Identical links form the steel tracks of a small crawler; 9,200 are needed a year. A link must hinge to the next, take the sprocket's drive, guide the wheels and grip the ground.

Across the track, from its middle:
- Sprocket: 20 mm thick, with its teeth on the hinge lines.
- Idler: 22 mm wide, running on the middle.
- Road wheels: from 36 to 73 mm on each side.
- Hinge lines 56 mm apart. Each has two 8 mm pins, put in from the sides, with their heads seated at 71.5 mm and their tips at 13.5 mm. A 3 x 12 mm spring pin lies in a groove of each, 18 mm out.
- Frame parts allow up to 85 mm each way.

The worst pull is 5.6 kN. The hinges run dry in grit, and stones and rubble wear the ground side.

The shape has eyes, horns, a window and pockets, and the number is high enough for a wax die. So it is investment cast in 42CrMo4, then drilled and hardened to 40 HRC against wear.

The link is 148 mm wide. Its middle 24 mm is open at the hinge lines, so a tooth enters with 2 mm each side; a 28 mm bridge between them takes the drive and carries the idler. On each side, one wide eye fits between the next link's two narrow ones. Holes are 8.3 mm for free running on 8 mm pins, and a 3 mm hole in the inner eye takes the spring pin.

Two horns, 24 mm high, stand from 14 to 35 mm: 3 mm from the idler and 1 mm from the wheels. The 15 mm eyes stand 6.5 mm below the pad and grip the ground. Recesses thin the pad to 5 mm inside a rim.

Each narrow eye takes 1.4 kN. The outer has 2 x 3.35 x 10.5 = 70 mm², so 20 MPa.

The part in CadQuery (millimetres):

```python
"""Track link."""

import cadquery as cq

link_pitch = 56
track_width = 148
eye_r = 7.5
pad_gap, pad_face, pad_rim, pad_recess, link_fillet = 8.5, -1, 3.5, 3.5, 1
window_half, window_reach, bridge_drop = 12, 14, 1.5
bridge_top, bridge_r = 10, 4
inner_eye, wide_eye, outer_eye = (window_half, 26), (27, 54), (61, 71.5)
horn_x, horn_base, horn_tip, horn_tip_x, horn_height = (14, 35), 28, 11, (17, 27), 24
pocket_x, pocket_depth = (16, 35), 6
pin_hole = 8.3
pin_lead_in = 0.75
lock_pin_d = 3
lock_pin_x, lock_pin_off, lock_neck = 18, 4.2, -5  # in the inner eye's neck, beside the track pin
BOTTOM = (True, True, False)


def link_patch(z, x, length, radius):
    """A rounded rectangle on one side of a link, midway between its pins."""
    patch = cq.Sketch().rect(x[1] - x[0], length).vertices().fillet(radius)
    return patch.moved(cq.Location(cq.Vector(sum(x) / 2, link_pitch / 2, z)))


def link_hollows():
    """The recesses and pockets in the ground face of a link."""
    length = link_pitch - 2 * (pad_gap + pad_rim)
    recess, pocket = [
        cq.Workplane("XY")
        .placeSketch(link_patch(pad_face, x, length, 2))
        .extrude(depth)
        .faces(">Z")
        .edges()
        .fillet(link_fillet)
        for x, depth in (((pocket_x[0], track_width / 2 - pad_rim), pad_recess), (pocket_x, pocket_depth))
    ]
    window = cq.Workplane("XY", origin=(0, link_pitch / 2, pad_face)).box(
        2 * window_half, link_pitch - 2 * window_reach, bridge_drop, centered=BOTTOM
    )
    return recess.union(pocket).mirror("YZ", union=True).union(window)


def link_casting():
    """X runs across the track, Y from the wide eyes to the narrow ones, Z towards the wheels."""
    part = cq.Workplane("XY", origin=(window_half, link_pitch / 2, pad_face)).box(
        track_width / 2 - window_half, link_pitch - 2 * pad_gap, eye_r - pad_face, centered=(False, True, False)
    )
    bridge = (
        cq.Workplane("XY", origin=(0, link_pitch / 2, pad_face))
        .box(window_half, link_pitch - 2 * window_reach, bridge_top - pad_face, centered=(False, True, False))
        .edges("|X and >Z")
        .fillet(bridge_r)
    )
    part = part.union(bridge)
    for (x0, x1), y, way, neck in (
        (wide_eye, 0, 1, pad_face),
        (inner_eye, link_pitch, -1, lock_neck),
        (outer_eye, link_pitch, -1, pad_face),
    ):
        eye = (
            cq.Workplane("YZ", origin=(x0, 0, 0))
            .moveTo(y, 0)
            .circle(eye_r)
            .extrude(x1 - x0)
            .moveTo(y + way * pad_gap / 2, neck)
            .rect(pad_gap, eye_r - neck, centered=(True, False))
            .extrude(x1 - x0)
        )
        part = part.union(eye)
    horn = (
        cq.Workplane("XY")
        .placeSketch(
            link_patch(eye_r, horn_x, horn_base, 3),
            link_patch(eye_r + horn_height, horn_tip_x, horn_tip, 3),
        )
        .loft()
    )
    horn_foot = cq.selectors.BoxSelector(
        (horn_x[0] - 0.5, (link_pitch - horn_base) / 2 - 0.5, eye_r - 0.5),
        (horn_x[1] + 0.5, (link_pitch + horn_base) / 2 + 0.5, eye_r + 0.5),
        boundingbox=True,
    )
    part = part.union(horn).edges(horn_foot).fillet(link_fillet)
    return part.mirror("YZ", union=True).cut(link_hollows())


track_pins = (
    cq.Workplane("YZ")
    .pushPoints([(0, 0), (link_pitch, 0)])
    .circle(pin_hole / 2)
    .extrude(track_width, both=True)
)
part = link_casting().cut(track_pins)
for way in (1, -1):
    mouth = cq.selectors.NearestToPointSelector((way * outer_eye[1], link_pitch, 0))
    part = part.edges(mouth).chamfer(pin_lead_in)

lock_pins = (
    cq.Workplane("XY")
    .pushPoints([(way * lock_pin_x, link_pitch - lock_pin_off) for way in (1, -1)])
    .circle(lock_pin_d / 2)
    .extrude(track_width, both=True)
)

result = part.cut(lock_pins)
```
